- Holds the elbow drive of a palletizing robot and is kept level by two links.
- Datum: the elbow axis; x to the rear, y up, z toward the forearm.
- Gearbox: 284 mm pilot, 325 mm flange resting at z = 45, 16 M12 screws on 304 mm; greased.
- Motor adapter at z = -55: 150 mm spigot, four M12 on 218 mm.
- Lower arm's eye, 110 mm wide, at (0, -260), on trunnions with 60 mm spigots and seats at z = ±100.
- Rear link's fork, 120 mm gap, at (455, -35), with two 80 mm bearings and seals. Force up to 50 kN.
- Rod bracket: four M12 on 76 mm about (-223, 137), front face at z = -30; 11 kN.
- Cable box at (115, 216), on z = 8, with two M6 on 62 mm. Its leads come from behind through a 40 mm hole; a clip holds them on the tail's back, with an M6 screw at (207, -35), z = -54.
- The forearm's buffers strike at radius 207, 86°, and radius 234, 247°, both at z = 81.
- It rides on the arm, so mass counts.
- 150 a year.

Six neighbours meet here in different planes, which suits one casting better than a weldment with six faces to hold true. It is sand-cast in ductile iron, strong enough for the 50 kN pin loads and the buffers' blows.

- A drum of 370 mm round a 330 mm room gives 20 mm walls. A 29 mm wall separates the grease room from the motor adapter, whose screw holes end in it.
- Below, two ears 40 mm thick straddle the lower arm's eye with 5 mm of play each side.
- The tail to the rear link is 108 mm thick, but two pockets in each face leave only a 16 mm web with a rib between them. That saves mass where it bends least.
- Its eye is 110 mm wide and holds both bearings.
- Lugs carry rod bracket and cable box, and two cast blocks meet the buffers.
- Clamping lugs are cut to stubs after machining.

The model, in build123d:

```python
"""Elbow housing."""

import math
from dataclasses import dataclass
from functools import cache
from build123d import *

@dataclass(frozen=True)
class Holes:
    """Like holes from one face, whose z points out of the metal. A tapped hole is named by its thread."""
    name: str
    face: Plane
    spots: list
    d: float
    depth: float
    kind: str = "drilled"  # or tapped, reamed
    through: bool = False
    counterbore: tuple = ()  # diameter, depth
    countersink: float = 0
    fine: float = 0  # the pitch, if it isn't coarse

    @property
    def pitch(self):
        return self.fine or COARSE[self.d]

    @property
    def drill(self):
        return {"drilled": self.d, "reamed": self.d - 0.3}.get(self.kind) or round(self.d - self.pitch + 0.01, 1)

    @property
    def drilled_depth(self):
        return self.depth + (0 if self.through or self.kind == "drilled" else 0.5 if self.kind == "reamed" else 2.5 * self.pitch)

    def places(self, lift=0):
        return [self.face.location * Pos(x, y, lift) for x, y in self.spots]


@dataclass(frozen=True)
class Seat:
    """A machined round recess or bore, from its floor upward. cored: the hole that is there; skin: the metal on its floor; fit: H7, with a lead-in; sealed: an O-ring enters it;
    in_line: it is bored in one pass with its mate."""
    name: str
    floor: Plane
    d: float
    high: float
    cored: float = 0
    skin: float = 3
    fit: bool = False
    sealed: bool = False
    in_line: bool = False

    @property
    def lead_in(self):
        """Its length, and its angle to the axis."""
        return SEAL_LEAD_IN if self.sealed else (LEAD_IN, 45)


@dataclass(frozen=True)
class Groove:
    """An O-ring's groove in a machined floor; middle: its mean diameter."""
    name: str
    floor: Plane
    middle: float


@dataclass(frozen=True)
class Flat:
    """A faced pad, inside a rectangle about its floor's origin."""
    name: str
    floor: Plane
    long: float
    wide: float
    high: float = 3


@dataclass(frozen=True)
class Lugs:
    """Cast on at the parting, to clamp a casting to the machine's table. The last cut takes them off, but for a low stub. spots: each stub's x and y, and the way out."""
    parting: float
    spots: list

    def frames(self):
        return [up(self.parting, (x, y)).rotated((0, 0, angle)) for x, y, angle in self.spots]


@dataclass(frozen=True)
class Reducer:
    """A two-stage cycloidal reducer. Its output face lies on z = 0 and its case behind that."""
    name: str
    ratio: float
    long: float
    flange: float
    front: float
    seat: float
    pilot: float
    case_circle: float
    case_screw: int
    case_count: int
    output: float
    output_circle: float
    output_screw: int
    output_count: int
    dowel_at: float
    output_seal: float
    bore: float
    kilograms: tuple  # case, carrier, input


def polar(radius, angle, about=(0, 0)):
    return (about[0] + radius * math.cos(math.radians(angle)), about[1] + radius * math.sin(math.radians(angle)))


def ring(circle, count, start=0, about=(0, 0)):
    return [polar(circle / 2, start + 360 * k / count, about) for k in range(count)]


def grid(xs, ys):
    return [(x, y) for x in xs for y in ys]


def rounded_box(long, wide, corner, at=(0, 0)):
    return [(at[0] + sx * (long / 2 - corner), at[1] + sy * (wide / 2 - corner), corner) for sx, sy in ((-1, -1), (1, -1), (1, 1), (-1, 1))]


def up(z, at=(0, 0)):
    return Plane((*at, z), x_dir=(1, 0, 0), z_dir=(0, 0, 1))


def down(z, at=(0, 0)):
    return Plane((*at, z), x_dir=(1, 0, 0), z_dir=(0, 0, -1))


def plus(a, b):
    return (a[0] + b[0], a[1] + b[1])


def swung(angle, *circles):
    """Circles (x, y, radius), turned about the origin."""
    return [(*polar(y, angle + 90, polar(x, angle)), radius) for x, y, radius in circles]


COARSE = {3: 0.5, 4: 0.7, 5: 0.8, 6: 1, 8: 1.25, 10: 1.5, 12: 1.75, 16: 2, 20: 2.5}
CLEAR = {3: 3.4, 4: 4.5, 5: 5.5, 6: 6.6, 8: 9, 10: 11, 12: 13.5, 16: 17.5, 20: 22}
DRAFT = 1.5
TAPER = math.tan(math.radians(DRAFT))
STOCK = 3  # on cast faces that are machined
BLEND = 8  # where a casting's bosses and lugs meet its body
LEAD_IN = 0.8
GROOVE_DEEP = 2.3
GROOVE_WIDE = 4
SEAL_LEAD_IN = (2.5, 30)
GRIP = 0.03  # off the bore that grips a bearing's outer ring: N7
LUG, LUG_ROOT = (46, 26, 14), 8  # a clamping lug: long, wide, thick; and how far it reaches into the wall
PRINT = 40  # how far a core reaches out into the sand
ELBOW_RISE = 260  # from the lower arm's head pin to axis 3
LINK_OFFSET = (455, 225)  # from the lower arm's pivots to the rear link's
ROD_OFFSET = (-335, 205)  # from the forearm's pivots to the upper rod's
LINK_PLANE = 90  # from the robot's middle plane to that of lower arm, rear link and elbow housing, along this part's z
ELBOW_REDUCER = Reducer("cycloidal reducer RV-320E, 171 to 1, 3136 N m", 171, 125, 325, 30, 60, 284, 304, 12, 16, 240, 190, 16, 12, 97, 218, 38, (19, 25, 0.8))
MOTOR_GAP = 65  # from a motor's flange to the back of its reducer
ADAPTER_THICK = 30
ADAPTER_SPIGOT = 150
ADAPTER_CIRCLE, ADAPTER_SEAT = 218, 254
EYE_HALF, GAP_HALF, FORK_HALF, EAR_HALF = 55, 60, 100, 104  # an eye's faces; a fork's gap, spot faces and cast faces
PIVOT_BEARING = (40, 80, 32, 32, 25, 9.5, 17, 12, -128.4, 146.6)  # bears 132 kN at rest
PIVOT_SEAL = (60, 80, 8)
PIVOT_SHOULDER, PIVOT_BORE, PIVOT_CORE, EAR_CORE = 14, 68, 62, 52
TRUNNION_SPOT = 84
BRACKET_FACE, BRACKET_THICK = 140, 20  # from the robot's middle plane to the faces that carry the rod's pins; and the bracket's thickness


def eye_seats(at, first=up):
    """Both faces of an eye that carries a pair of taper roller bearings and their seals. The bore between the seats is cut with the first, and centres the second."""
    return [*(seat for face in (up, down) for way in [1 if face is up else -1] for seat in (
        Seat("eye face", face(way * EYE_HALF, at), 128, STOCK, PIVOT_CORE),
        Seat("bearing seat", face(way * PIVOT_SHOULDER, at), PIVOT_BEARING[1] - GRIP, EYE_HALF - PIVOT_SHOULDER, PIVOT_CORE, 0, True))),
        Seat("through bore", first(0, at).offset(-PIVOT_SHOULDER - 1), PIVOT_BORE, 2 * PIVOT_SHOULDER + 1, PIVOT_CORE, 0)]


def fork_seats(first, second):
    """The spot faces and the bores of both ears of a fork; first and second are the faces."""
    high = FORK_HALF - GAP_HALF + 2
    return [seat for face in (first, second) for seat in (
        Seat("trunnion spot face", face, TRUNNION_SPOT, 9, EAR_CORE, 9),
        Seat("trunnion bore", face.offset(-high), PIVOT_SEAL[0], high, EAR_CORE, 0, True, in_line=True))]


def case_spots(reducer):
    return ring(reducer.case_circle, reducer.case_count, 180 / reducer.case_count)


def case_holes(reducer, face):
    return Holes("reducer case screws", face, case_spots(reducer), reducer.case_screw, reducer.case_screw + 11, "tapped")


def adapter_seats(face, high, wall, d=ADAPTER_SEAT):
    return [Seat("adapter seat", face, d, high, ADAPTER_SPIGOT - 2 * STOCK),
            Seat("adapter bore", face.offset(-wall - 1), ADAPTER_SPIGOT, wall + 1, ADAPTER_SPIGOT - 2 * STOCK, 0, True, True)]


def adapter_holes(face):
    return Holes("adapter screws", face, ring(ADAPTER_CIRCLE, 4), 12, 18, "tapped")


def grease_port(at, way, depth):
    return Holes("grease port", Plane(at, z_dir=way), [(0, 0)], 10, depth, "tapped", through=True, fine=1)


def eye_port(at, radius, angle, inside=PIVOT_BORE):
    """Leads grease in between an eye's two bearings; it leaves past the seals, whose lips point outward."""
    return grease_port((*polar(radius, angle, at), 0), (*polar(1, angle), 0), radius - inside / 2 + 1)


HOUSING_WALL = 29  # between a motor's adapter and its reducer's grease room; the adapter's screw holes end in it
ELBOW_DRUM, ELBOW_ROOM, ELBOW_LEDGE, ELBOW_OUTPUT, ELBOW_EAR = 370, 330, 34, 105, 75
ELBOW_SEAT = ELBOW_OUTPUT - ELBOW_REDUCER.seat
ELBOW_MOTOR_SEAT = ELBOW_OUTPUT + ADAPTER_THICK - ELBOW_REDUCER.long - MOTOR_GAP
ELBOW_PIN, TAIL_PIN = (0, -ELBOW_RISE), plus(LINK_OFFSET, (0, -ELBOW_RISE))
EARS = [(*ELBOW_PIN, ELBOW_EAR), (150, -215, -70), (75, -110, 40), (-75, -110, 40), (-150, -215, -70)]
TAIL = [(60, -110, 50), (260, -330, -205), (*TAIL_PIN, 68), (290, 280, -225), (70, 90, 60)]
TAIL_HALF, TAIL_WEB = 54, 16
TAIL_POCKETS = [[(210, -12, 13), (372, -12, 13), (380, 8, 13), (208, 32, 13)], [(182, -106, 13), (380, -80, 13), (372, -58, 13), (202, -58, 13)]]
ROD_ANGLE = math.degrees(math.atan2(ROD_OFFSET[1], ROD_OFFSET[0]))
ROD_LUG_AT, ROD_LUG, ROD_LUG_CIRCLE = polar(262, ROD_ANGLE), 112, 76
BOX_LUG_ANGLE, BOX_LUG_RADIUS, BOX_LUG = 62, 245, 76
BOX_LUG_AT = polar(BOX_LUG_RADIUS, BOX_LUG_ANGLE)
LUG_FRONT, LUG_BACK = 8, LINK_PLANE - BRACKET_FACE + BRACKET_THICK
JUNCTION_SCREWS = 62
JUNCTION_WAY = 40
CLIP_AT = (235, -35)
CLIP_SCREW = 28
UPPER_STOP = 86
LOWER_STOP = 247
ELBOW_STOPS = [swung(UPPER_STOP, (162, -56, 6), (183, -49, -6), (210, -24, 14), (218, -6, 6), (189, 5, -5), (172, 14, 6)),
               swung(LOWER_STOP, (200, 6, 6), (254, 6, 6), (262, 70, 20), (200, 60, 6))]
ELBOW_SEATS = [
    Seat("reducer seat", up(ELBOW_SEAT), ELBOW_REDUCER.flange + 4, STOCK, ELBOW_REDUCER.pilot - 2 * STOCK),
    Seat("reducer pilot", up(ELBOW_SEAT - ELBOW_LEDGE - 1), ELBOW_REDUCER.pilot, ELBOW_LEDGE + 1, ELBOW_REDUCER.pilot - 2 * STOCK, 0, True, True),
    *adapter_seats(down(ELBOW_MOTOR_SEAT), STOCK, HOUSING_WALL),
    *[Seat("lug", face, d + 6, STOCK) for at, d in ((ROD_LUG_AT, ROD_LUG), (BOX_LUG_AT, BOX_LUG)) for face in (up(LUG_FRONT, at), down(LUG_BACK, at))],
    *eye_seats(TAIL_PIN),
    *fork_seats(up(FORK_HALF, ELBOW_PIN), down(-FORK_HALF, ELBOW_PIN)),
]
ELBOW_LUGS = Lugs(0, [(*polar(ELBOW_DRUM / 2 + 1.5, 205), 205), (400, 42, 83), (400, -111, -84)])
ROD_LUG_HOLES = Holes("rod bracket screws", up(LUG_FRONT), ring(ROD_LUG_CIRCLE, 4, ROD_ANGLE + 45, ROD_LUG_AT), CLEAR[12], LUG_FRONT - LUG_BACK, through=True)
BOX_LUG_HOLES = Holes("junction box screws", down(LUG_BACK), ring(JUNCTION_SCREWS, 2, -BOX_LUG_ANGLE, (BOX_LUG_AT[0], -BOX_LUG_AT[1])), CLEAR[6], LUG_FRONT - LUG_BACK, through=True)
ELBOW_OUTLET, TAIL_PORT = grease_port((*polar(ELBOW_DRUM / 2, 105), -10), (*polar(1, 105), 0), 22), eye_port(TAIL_PIN, TAIL[2][2], 45)
CLIP_THREAD = Holes("clip screw", down(-TAIL_HALF, CLIP_AT), [(-CLIP_SCREW, 0)], 6, 12, "tapped")
ELBOW_HOLES = [case_holes(ELBOW_REDUCER, up(ELBOW_SEAT)), adapter_holes(down(ELBOW_MOTOR_SEAT)), ROD_LUG_HOLES, BOX_LUG_HOLES, ELBOW_OUTLET, TAIL_PORT, CLIP_THREAD,
               Holes("lead way", up(LUG_FRONT), [BOX_LUG_AT], JUNCTION_WAY, LUG_FRONT - LUG_BACK, through=True)]


def outline(circles, inset=0):
    """The face inside a line drawn taut round circles (x, y, radius), anticlockwise; a negative radius is a hollow."""
    circles = [(Vector(x, y), r - inset) for x, y, r in circles]
    runs, edges = [], []
    for (a, ra), (b, rb) in zip(circles, circles[1:] + circles[:1]):
        way = math.atan2((b - a).Y, (b - a).X) - math.asin((rb - ra) / (b - a).length)
        left = Vector(-math.sin(way), math.cos(way))
        runs.append((a - left * ra, b - left * rb, Vector(math.cos(way), math.sin(way))))
    for (start, end, way), following in zip(runs, runs[1:] + runs[:1]):
        edges.append(Edge.make_line(start, end))
        if (following[0] - end).length > 1e-6:
            edges.append(Edge.make_tangent_arc(end, way, following[0]))
    return Face(Wire(edges))


def slab(circles, low, high, edge=0, inset=0, parting=0):
    """An outline drawn from the parting down to low and up to high, with draft and rounded edges."""
    with BuildPart() as block:
        face = Pos(0, 0, parting) * outline(circles, inset)
        for end in (low, high):
            if end != parting:
                extrude(face if end > parting else -face, abs(end - parting), taper=DRAFT)
        ends = [end for end in (low, high) if abs(end - parting) > edge + 1]
        if edge and ends:
            fillet([e for e in block.edges() if any(abs((e @ 0.5).Z - end) + abs((e @ 0).Z - end) < 1e-4 for end in ends)], edge)
    return block.part


def prism(circles, low, high, inset=0):
    return Solid.extrude(Pos(0, 0, low) * outline(circles, inset), (0, 0, high - low))


def turned(profile, at=Plane.XY):
    """A solid of revolution about z through (diameter, z); a third number rounds that corner, or bevels it if negative."""
    face = Face(Wire.make_polygon([(p[0] / 2, 0, p[1]) for p in profile]))
    for d, z, radius in (p for p in profile if len(p) == 3):
        corner = [min(face.vertices(), key=lambda v: math.hypot(v.X - d / 2, v.Z - z))]
        face = face.fillet_2d(radius, corner) if radius > 0 else face.chamfer_2d(-radius, -radius, corner)
    return at * Solid.revolve(face, 360, Axis.Z)


def rod(d, start, end, at=Plane.XY):
    return turned([(0, start), (d, start), (d, end), (0, end)], at)


def boss(d, root, top, at=Plane.XY, edge=0):
    """A cast boss that is d across at its top, and grows by the draft toward its root."""
    return turned([(0, root), (d + 2 * TAPER * abs(top - root), root), (d, top, edge) if edge else (d, top), (0, top)], at)


def disc(d, low, high, at=Plane.XY, edge=6, parting=0):
    """A cast eye that is d across at the parting, with draft and a rounded edge on both sides."""
    return turned([(0, low), (d - 2 * TAPER * (parting - low), low, edge), (d, parting), (d - 2 * TAPER * (high - parting), high, edge), (0, high)], at)


def lug_shapes(lugs):
    long, wide, thick = LUG
    return [frame * slab(rounded_box(long + LUG_ROOT, wide, 4, ((long - LUG_ROOT) / 2, 0)), -thick / 2, thick / 2) for frame in lugs.frames()]


def hole_shapes(holes):
    """What the tools take out for these holes; a blind one ends in the drill's point."""
    mouth = [(0, 0), (holes.d, 0)]
    if holes.counterbore:
        wide, deep = holes.counterbore
        mouth = [(0, 0), (wide, 0), (wide, -deep), (holes.d, -deep)]
    elif holes.countersink:
        mouth = [(0, 0), (holes.countersink, 0), (holes.d, (holes.d - holes.countersink) / 2)]
    elif holes.through:
        mouth = [(0, 2), (holes.d, 2)]
    end = [(0, -holes.depth)]
    if not holes.through:
        end = [(holes.drill, -holes.depth), (holes.drill, -holes.drilled_depth)] * (holes.kind != "drilled") + [(0, -holes.drilled_depth - 0.3 * holes.drill)]
    tool = turned(mouth + [(holes.d, -holes.depth)] + end)
    return [place * tool for place in holes.places()]


def blended(builder, shape, radius=BLEND):
    """Adds a shape to the part that is being built, with a fillet where the two meet."""
    add(shape)
    fillet(builder.edges(Select.NEW), radius)


def machine(*features):
    """Cuts seats, flats, grooves, holes and clamping lugs from the part that is being built."""
    tools = []
    for feature in features:
        if isinstance(feature, Holes):
            tools += hole_shapes(feature)
        elif isinstance(feature, Lugs):
            tools += [frame * Solid.make_box(LUG[0] + 1, LUG[1] + 2, LUG[2] + 2, up(-LUG[2] / 2 - 1, (0, -LUG[1] / 2 - 1))) for frame in feature.frames()]
        elif isinstance(feature, Flat):
            tools.append(feature.floor * prism(rounded_box(feature.long, feature.wide, 1), 0, feature.high + 0.5))
        elif isinstance(feature, Groove):
            tools.append(turned(grid((feature.middle - GROOVE_WIDE,), (0, -GROOVE_DEEP)) + grid((feature.middle + GROOVE_WIDE,), (-GROOVE_DEEP, 0)), feature.floor))
        elif feature.fit:
            long, angle = feature.lead_in
            mouth = feature.d + 2 * (long + 0.5) * math.tan(math.radians(angle))
            tools.append(turned([(0, 0), (feature.d, 0), (feature.d, feature.high - long), (mouth, feature.high + 0.5), (0, feature.high + 0.5)], feature.floor))
        else:
            tools.append(rod(feature.d, 0, feature.high + 0.5, feature.floor))
    add(tools, mode=Mode.SUBTRACT)


def eye_core(at):
    return rod(PIVOT_CORE, -EYE_HALF - 25, EYE_HALF + 25, up(0, at))


@cache
def elbow_housing_body():
    with BuildPart() as housing:
        add(disc(ELBOW_DRUM, -FORK_HALF, FORK_HALF, edge=8))
        add(slab(EARS, 2 - FORK_HALF, FORK_HALF - 2, 10))
        add(disc(2 * ELBOW_EAR + 3, -EAR_HALF, EAR_HALF, up(0, ELBOW_PIN), 8))
        blended(housing, slab(TAIL, -TAIL_HALF, TAIL_HALF, 14))
        add([slab(pocket, *sorted((way * TAIL_WEB / 2, way * (TAIL_HALF + 1))), 6, parting=way * (TAIL_HALF + 1)) for pocket in TAIL_POCKETS for way in (1, -1)], mode=Mode.SUBTRACT)
        add([boss(108, 0, way * (EYE_HALF + STOCK), up(0, TAIL_PIN)) for way in (1, -1)])
        for at, d in ((ROD_LUG_AT, ROD_LUG), (BOX_LUG_AT, BOX_LUG)):
            blended(housing, slab([(at[0] / 2, at[1] / 2, d / 2 + 30), (*at, d / 2 + 4)], LUG_BACK + 2, LUG_FRONT - 2, 4))
            add([boss(d, 0, end, up(0, at)) for end in (LUG_FRONT + STOCK, LUG_BACK - STOCK)])
        add([slab(block, 0, FORK_HALF + 2, 3) for block in ELBOW_STOPS])
        add(lug_shapes(ELBOW_LUGS))
    return housing.part


def elbow_drum_core():
    pilot, room = ELBOW_REDUCER.pilot - 2 * STOCK, ELBOW_MOTOR_SEAT + HOUSING_WALL
    return turned([(0, FORK_HALF + PRINT), (332, FORK_HALF + PRINT), (336, FORK_HALF), (335, ELBOW_SEAT + STOCK), (pilot, ELBOW_SEAT + STOCK), (pilot, ELBOW_SEAT - ELBOW_LEDGE),
                   (ELBOW_ROOM, ELBOW_SEAT - ELBOW_LEDGE, -5), (ELBOW_ROOM, room, -5), (ADAPTER_SPIGOT - 2 * STOCK, room), (ADAPTER_SPIGOT - 2 * STOCK, ELBOW_MOTOR_SEAT - STOCK), (330, ELBOW_MOTOR_SEAT - STOCK, 10),
                   (334, -FORK_HALF), (330, -FORK_HALF - PRINT), (0, -FORK_HALF - PRINT)])


def elbow_gap_core():
    with BuildPart() as core:
        add(prism(rounded_box(270, 210, 20, (0, -ELBOW_RISE)), -GAP_HALF, GAP_HALF))
        add([rod(ELBOW_DRUM + 2, -GAP_HALF, GAP_HALF), prism(TAIL, -GAP_HALF, GAP_HALF, -1)], mode=Mode.SUBTRACT)
        add(rod(EAR_CORE, -EAR_HALF - 20, EAR_HALF + 20, up(0, ELBOW_PIN)))
    return core.part


with BuildPart() as housing:
    add(elbow_housing_body())
    add([elbow_drum_core(), elbow_gap_core(), eye_core(TAIL_PIN)], mode=Mode.SUBTRACT)
    machine(*ELBOW_SEATS)
    machine(ELBOW_LUGS, *ELBOW_HOLES)

result = housing.part
```
